On a mortar-smoothing robot, this part joins an upright aluminium web, 6.35 mm thick and 1,300 mm long, to the strip that wipes the wall. The strip is 80 mm wide and 1.9 mm thick, slopes down 20° toward the wall, and is replaced when worn. It is clamped from below, by a 4 mm bar and nine M6 × 20 screws, 150 mm apart and 20 mm from its rear edge. The web is welded on, and is carried 126 mm left and right of its middle, so 524 mm overhangs each side. Along the edge act 300 N of drag, 100 N from the wall and 15 kg of wet mortar. The edge must stay straight within a few tenths of a millimetre. Our mills take only about a metre. Volume is 200 a year.

Straightness decides the width. With 0.077 N/mm from the wall on a 524 mm overhang, a foot 62 mm wide and 6 mm thick bends at its ends by about 0.077 × 524 × (3 × 524³ + 6 × 524² × 252 − 252³) / (24 × 69,000 × 119,000) = 0.17 mm on its own, within the few tenths allowed. That counts the 252 mm between the two supports, which bends too, and takes no help from the supports against turning.

Six millimetres is too thin for threads that are undone at every strip change. So a ridge behind the web makes the foot 12 mm thick there, two screw diameters. The ridge's front flank is upright once the foot is tilted, and the web leans on it. In front of it a small step lies square under the web's edge. Together they set the 20° for the welder without a machined bevel.

A section like this, longer than the mill's table, has to be extruded. It is 6063, sawn to 1,300 mm, and the nine threads are made after welding so that heat can't shift them. It is powder coated with the frame.

The model, in build123d:

```python
"""Blade foot."""

import math
from build123d import *

def sin(degrees):
    return math.sin(math.radians(degrees))


def cos(degrees):
    return math.cos(math.radians(degrees))


def row(count, pitch, centre=0):
    return [centre + (k - (count - 1) / 2) * pitch for k in range(count)]


PLATE = 6.35
BLADE_L = 1300
BLADE_RAKE = 20  # the strip slopes down to the wall
FOOT_W, FOOT_T, FOOT_SEAT = 62, 6, 35  # FOOT_SEAT: from the foot's rear edge to the web
FOOT_RIDGE_T, FOOT_RIDGE_FROM = 12, 14  # the foot is so thick at the strip's threads, from so far off its rear edge up to the web
STRIP_SCREW_AT = 20
STRIP_SCREWS = row(9, 150)


def blade_foot_section():
    """The strip's seat is y = 0; a step on top stands square under the web, and a ridge behind the web takes the strip's screws."""
    rise = FOOT_RIDGE_T - FOOT_T
    with BuildSketch() as section:
        Polygon((0, 0), (FOOT_W, 0), (FOOT_W, FOOT_T), (FOOT_SEAT + PLATE / cos(BLADE_RAKE), FOOT_T),
                (FOOT_SEAT + PLATE * cos(BLADE_RAKE), FOOT_T + PLATE * sin(BLADE_RAKE)), (FOOT_SEAT, FOOT_T),
                (FOOT_SEAT - rise * sin(BLADE_RAKE) / cos(BLADE_RAKE), FOOT_RIDGE_T), (FOOT_RIDGE_FROM, FOOT_RIDGE_T), (FOOT_RIDGE_FROM - rise, FOOT_T), (0, FOOT_T), align=None)
    return section.sketch


with BuildPart() as foot:
    with BuildSketch(Plane.YZ):
        add(blade_foot_section())
    extrude(amount=BLADE_L / 2, both=True)
    with Locations(*[(x, STRIP_SCREW_AT) for x in STRIP_SCREWS]):
        Hole(6 / 2, 2 * FOOT_T)

result = foot.part
```
